Suction hoses to the moving wafer blades are led over the loader on small trays. Each of these posts holds up one tray. There are two in a station, 80 a year.

A post stands on an aluminium beam 35 mm thick and 105 mm deep, 54 mm from the beam's rear edge. The beam is open from below until it is mounted. The tray's underside is 88 mm above the beam; the tray is 3 mm thick, 36 wide, and reaches forward up to 190 mm from the post's axis. With its hose it weighs under 0.1 kg.

At one of the two places the loader's bed begins 13 mm in front of the axis, and a blade's root passes under the tray, 63.5 mm above the beam. One post also has a 4 mm hose tied to its side. It is clean-room equipment, so no loose paint or rust please.

This post carries almost nothing. Taking 0.1 kg at 90 mm, the moment is 0.09 N m, so room and threads set the size, not strength.

I use 16 mm square bar of 6061, 88 mm long. Half of 16 leaves 5 mm to the loader's bed, which begins 13 mm from the axis. Around an M5 thread there are still 5.5 mm of metal. At this height the tray clears the blade's root by 88 - 63.5 = 24.5 mm.

Both fixings are on the axis: an M5 hole 14 mm deep in the foot, for a screw up through the beam, and an M4 hole 12 mm deep in the top for the tray. The post thus needs no flange, and its sides stay plain for the tied hose.

The bar is milled to length with flat ends, drilled and tapped, which suits 80 a year. Black anodising keeps the surface from shedding particles, with the threads masked.

CAD program (FreeCAD, mm):

```python
"""Hose mast."""

import FreeCAD as App
import Part
from FreeCAD import Vector

Z = Vector(0, 0, 1)
ORIGIN = Vector(0, 0, 0)

MAST_H = {"Hose mast": 88, "Low hose mast": 56}
height = MAST_H["Hose mast"]

mast = Part.makeBox(16, 16, height, Vector(-8, -8, 0))
mast = mast.cut(Part.makeCylinder(5 / 2, 14, ORIGIN, Z))  # M5
mast = mast.cut(Part.makeCylinder(4 / 2, 12, Vector(0, 0, height), -Z))  # M4

result = mast
Part.show(result)
```
